- One piece a year, for the intake of a ball collecting rover.
- It is the lower bearing of two upright spindles whose rollers pinch a ball. A beam 7.8 mm thick above it is their upper bearing.
- Datum: x from the middle between the spindles, z from the beam's underside.
- Spindles: cross axles, 4.78 mm across, at x = -32 and 32 mm. They turn by hand, at about 60 rpm, dry.
- The beam has snap holes at every 8 mm of x, on the same line as the spindles. Double-ended pins join the two: 4.8 mm across, with a 5.9 mm collar that goes 0.7 mm into each piece and a 5.5 mm barb 7.0 to 7.8 mm inside each face.
- Load: a ball pushes each spindle outward with 2 N at z = -36 mm.
- Room: on the spindles' line, other fittings start at x = -36.3 and 36.3 mm, and collars on the spindles at z = -8.2 mm. To one side, bushes that start at x = -32.4 and 32.4 mm come within 4.3 mm of that line.
- Everything comes apart by hand.

The ball pushes far below the bearings. With the bearings' middles 8 mm apart and the load about 40 mm below the upper one, the arm takes 2 x 40 / 8 = 10 N from each spindle. It only needs to be a straight bar, but a close one.

Nine holes on the 8 mm pitch put the outer two on the spindles and leave seven between for pins. The ends are round and the bar is 71.4 mm long, so it stops 0.6 mm short of the fittings on each side. A common beam with holes between its studs would need ten studs for these nine holes. It would reach x = 39.9 mm and run into the fittings.

The bar is 7.4 mm wide and 7.8 mm thick, which lets the pins' barbs spring out at the far face. The counterbores are 6.0 mm across: they pass the 5.9 mm collar and keep a wall of 0.7 mm.

It is printed flat in resin. Its holes are then reamed to 4.9 mm, which gives the spindles 0.12 mm of play.

The model, in OpenSCAD:

```openscad
// Arm 9. The origin is in the middle of the bar, 4.1 mm below the beam's underside.

$fn = 96;

PITCH = 8;
GAP = 0.2;  // between neighbours
WIDTH = PITCH - GAP;
HOLE_D = 4.9;
COUNTERBORE_H = 0.8;
ARM_W = 7.4;
ARM_COUNTERBORE = 6;  // narrower than a beam's, to leave a wall that prints

holes = 9;
height = WIDTH;
bore = HOLE_D;
eps = 0.1;

// The standard hole along Z, with a counterbore at each end.
module pin_hole(length, counterbore, bore) {
    cylinder(d = bore, h = length, center = true);
    for (side = [0, 1])
        mirror([0, 0, side])
            translate([0, 0, length / 2 - COUNTERBORE_H])
                cylinder(d = counterbore, h = COUNTERBORE_H + eps);
}

// A round-ended arm along X, as yet without its holes.
module straight_arm(holes, height) {
    linear_extrude(height, center = true)
        hull()
            for (side = [-1, 1])
                translate([side * (holes - 1) * PITCH / 2, 0])
                    circle(d = ARM_W);
}

difference() {
    straight_arm(holes, height);
    for (i = [0 : holes - 1])
        translate([(i - (holes - 1) / 2) * PITCH, 0, 0])
            pin_hole(height, ARM_COUNTERBORE, bore);
}
```
